- Visible front of a shallow keyboard drawer in a control cabinet.
- Datum: the centre of the drawer's opening, on the cabinet's front face.
- Opening: 460 wide, 42 high. The front must hide it, and stop the drawer by meeting the cabinet's face.
- Tray behind: 440 wide, 36 high, fixed to the front's back and starting 12.5 ahead of the cabinet's face.
- Bought recessed pull in the middle: body 97.6 x 17.6 and 11 deep, rim 105 x 24.
- Free flat face, measured from the datum: 54 down to the doors' openings, 40 up to the bend of the cabinet's shoulder.
- Loads: a hand's pull, and the knock of closing.
- Hands touch it all day. 120 a year.

The tray starts 12.5 ahead of the cabinet, so a sheet of 1.5 puts the visible face 14 out. I fold all four edges back by 14: they meet the cabinet's face, close the gap round the drawer and spread the closing knock along the rim. They also stiffen the sheet and, except at the corners, turn its cut edges away from the hand.

The front is 510 x 56. It covers the opening by 25 at each side and 7 above and below, and stays clear of doors and shoulder.

The cut-out is 98 x 18, 0.2 a side over the pull's body, and the pull's rim hides it. The body ends 3 mm short of the cabinet's face.

DC01 is laser cut and folded, with the corners relieved by 4 so that neighbouring flanges don't collide. Each relief is an open notch of 4 x 4 in a visible corner, where the flanges' ends would be sharp to the hand as cut. So all edges in the notches, but for the inside corner, are rounded to 0.5 before coating. It is powder coated after the tray is welded on.

CAD program (build123d, mm):

```python
"""Drawer front. The origin is the middle of the visible face, 14 ahead of the brief's datum; z points into the cabinet and y down."""

from build123d import *

UP = (0, 0, 1)
RIGHT = (1, 0, 0)
BACK = (0, 1, 0)
SKIN = 1.5
RELIEF = 4
NOTCH_R = 0.5  # on the edges in the corner reliefs, which the hand can touch
DRAWER_W = 510
DRAWER_H = 56
DRAWER_PROUD = 14
PULL_CUT = (98, 18)


def span(size, middle=0):
    return middle - size / 2, middle + size / 2


def outline(*corners):
    """A sketch through (x, y) or (x, y, radius) corners, counter-clockwise."""
    with BuildSketch() as sketch:
        Polygon(*[c[:2] for c in corners], align=None)
        for c in corners:
            if len(c) > 2:
                fillet(sketch.vertices().sort_by_distance((*c[:2], 0))[0], c[2])
    return sketch.sketch


def beside(path, gap):
    """The path, moved by gap to its left."""
    points = [Vector(*p) for p in path]
    normals = [Vector(a.Y - b.Y, b.X - a.X).normalized() for a, b in zip(points, points[1:])]
    moved = [p + (m + n) * (gap / (1 + m.dot(n))) for p, m, n in zip(points, normals[:1] + normals, normals + normals[-1:])]
    return [(p.X, p.Y) for p in moved]


def folded(path, t=SKIN):
    """The section of a sheet whose outside runs along the path, which turns left at each bend."""
    inner = beside(path, t)[::-1]
    return outline(path[0], *[(*p, 2 * t) for p in path[1:-1]], path[-1], inner[0], *[(*p, t) for p in inner[1:-1]], inner[-1])


def channel(width, height, t=SKIN):
    return folded([(-width / 2, height), (-width / 2, 0), (width / 2, 0), (width / 2, height)], t)


def along_x(sketch, x, mode=Mode.ADD):
    """Extrudes a sketch in y and z between two values of x."""
    extrude(Plane.YZ.offset(x[0]) * sketch, amount=x[1] - x[0], dir=RIGHT, mode=mode)


def along_y(sketch, y, mode=Mode.ADD):
    """Extrudes a sketch in x and z between two values of y."""
    extrude(Plane.XZ.offset(-y[0]) * sketch, amount=y[1] - y[0], dir=BACK, mode=mode)


def along_z(sketch, z, mode=Mode.ADD):
    """Extrudes a sketch in x and y between two values of z."""
    extrude(Plane.XY.offset(z[0]) * sketch, amount=z[1] - z[0], dir=UP, mode=mode)


def rounded(x, y, r):
    return outline((x[0], y[0], r), (x[1], y[0], r), (x[1], y[1], r), (x[0], y[1], r))


def pan(w, h, depth, right):
    """A sheet on z = 0 with four flanges folded up; the right one has a depth of its own."""
    along_y(folded([(-w / 2, depth), (-w / 2, 0), (w / 2, 0), (w / 2, right)]), span(h - 2 * RELIEF))
    along_x(channel(h, depth), span(w - 2 * RELIEF))


def notch_edges(edges, w, h):
    """The edges in a pan's corner reliefs, less the inside corner of each."""
    middles = [(e, e @ 0.5) for e in edges]
    beyond = [(e, abs(p.X) - w / 2 + RELIEF, abs(p.Y) - h / 2 + RELIEF) for e, p in middles]
    return [e for e, x, y in beyond if min(x, y) > -0.01 and max(x, y) > 0.01]


with BuildPart() as part:
    pan(DRAWER_W, DRAWER_H, DRAWER_PROUD, DRAWER_PROUD)
    along_z(rounded(span(PULL_CUT[0]), span(PULL_CUT[1]), 2), (0, SKIN), Mode.SUBTRACT)
    fillet(notch_edges(part.edges(), DRAWER_W, DRAWER_H), NOTCH_R)

result = part.part
```
